Air trapped at the end of a cylinder's stroke leaves through a small throttle, and this part sets how fast. Distances run outward from the throttle's edge.

- Throttle hole: 2.5 mm.
- Trapped air enters from the side, centred 1.3 mm out.
- Thread in the housing: M5 x 0.5, from 1.1 to 7.6 mm.
- Above it, an 8 mm bore up to about 13 mm, to be sealed with a 5.5 x 1.5 mm O-ring.
- A fixed pin's tip stands over the edge of the bore's mouth; its inner face is at 14.5 mm, and it must stop the part from leaving.
- At 8 bar the air pushes outward with 40 N.
- Set by hand tool from outside, from shut to fully open in a few turns.
- -30 to 80 °C.
- 20,000 a year.

A few turns from shut to open means a fine thread and a slender cone. The cone grows from 1.5 to 3.5 mm over 3 mm of length. It closes the 2.5 mm hole 1.5 mm behind its tip, and at that point the head is still 0.7 mm clear of its floor, so the cone always seats first. From there to the pin is 1.6 mm of travel, or 3.2 turns.

The 7.8 mm head runs in the 8 mm bore and carries the O-ring in a groove 5.6 mm across. That leaves 1.2 mm for the 1.5 mm cord, a squeeze of 20%, which seals and also keeps the setting from drifting.

Brass C360 cuts cleanly, so the screw is turned and threaded from bar, tip first. The 3 mm hexagon socket is broached into a pilot hole 0.6 mm deeper than itself, which takes the chips.

The part in CadQuery (millimetres):

```python
"""Cushion screw."""

from math import cos, radians, tan
import cadquery as cq

NEEDLE_THREAD_D = 5
NEEDLE_HEAD_D = 7.8
NEEDLE_HEAD_L = 4.6
NEEDLE_KEY = 3
NEEDLE_KEY_DEPTH = 2.2
NEEDLE_GROOVE_D, NEEDLE_GROOVE_W, NEEDLE_GROOVE_AT = 5.6, 2, 1.5
NEEDLE_RELIEF_D, NEEDLE_RELIEF, NEEDLE_THREAD_END = 4.2, 1.3, 11
NEEDLE_STEM_D, NEEDLE_STEM_END, NEEDLE_TIP_D, NEEDLE_L = 3.5, 11.4, 1.5, 14.4  # the cone seats 0.7 before the head would
NEEDLE_PILOT_D, NEEDLE_PILOT_DEPTH = 3, 2.8  # takes the broach's chips


def hole(d, depth):
    """A hole down from z = 0, which ends in a 118 degree drill's cone."""
    point = d / 2 / tan(radians(59))
    return turned([(0, 0), (d / 2, 0), (d / 2, -depth), (0, -depth - point)])


def hexagon_socket(top, across_flats, depth):
    return cq.Workplane("XY", origin=(0, 0, top)).polygon(6, across_flats / cos(radians(30))).extrude(-depth)


def turned(corners):
    """A body of revolution about z, from its outline (radius, z)."""
    return cq.Workplane("XZ").polyline(corners).close().revolve(360, (0, 0), (0, 1))


def cushion_screw_profile():
    """Outside (radius, z) from the tip to the top of the head at z = 0, without its two grooves."""
    thread, head = NEEDLE_THREAD_D / 2, NEEDLE_HEAD_D / 2
    return [(NEEDLE_TIP_D / 2, -NEEDLE_L), (NEEDLE_STEM_D / 2, -NEEDLE_STEM_END), (NEEDLE_STEM_D / 2, -NEEDLE_THREAD_END), (thread - 0.4, -NEEDLE_THREAD_END),
            (thread, -NEEDLE_THREAD_END + 0.4), (thread, -NEEDLE_HEAD_L), (head - 0.2, -NEEDLE_HEAD_L), (head, -NEEDLE_HEAD_L + 0.2), (head, -0.2), (head - 0.2, 0)]


screw = turned([(0, -NEEDLE_L), *cushion_screw_profile(), (0, 0)])
for d, top, width in ((NEEDLE_GROOVE_D, NEEDLE_GROOVE_AT, NEEDLE_GROOVE_W), (NEEDLE_RELIEF_D, NEEDLE_HEAD_L, NEEDLE_RELIEF)):
    screw = screw.cut(cq.Workplane("XY", origin=(0, 0, -top)).circle(NEEDLE_HEAD_D).circle(d / 2).extrude(-width))
screw = screw.cut(hole(NEEDLE_PILOT_D, NEEDLE_PILOT_DEPTH))
screw = screw.cut(hexagon_socket(0, NEEDLE_KEY + 0.05, NEEDLE_KEY_DEPTH))

result = screw
```
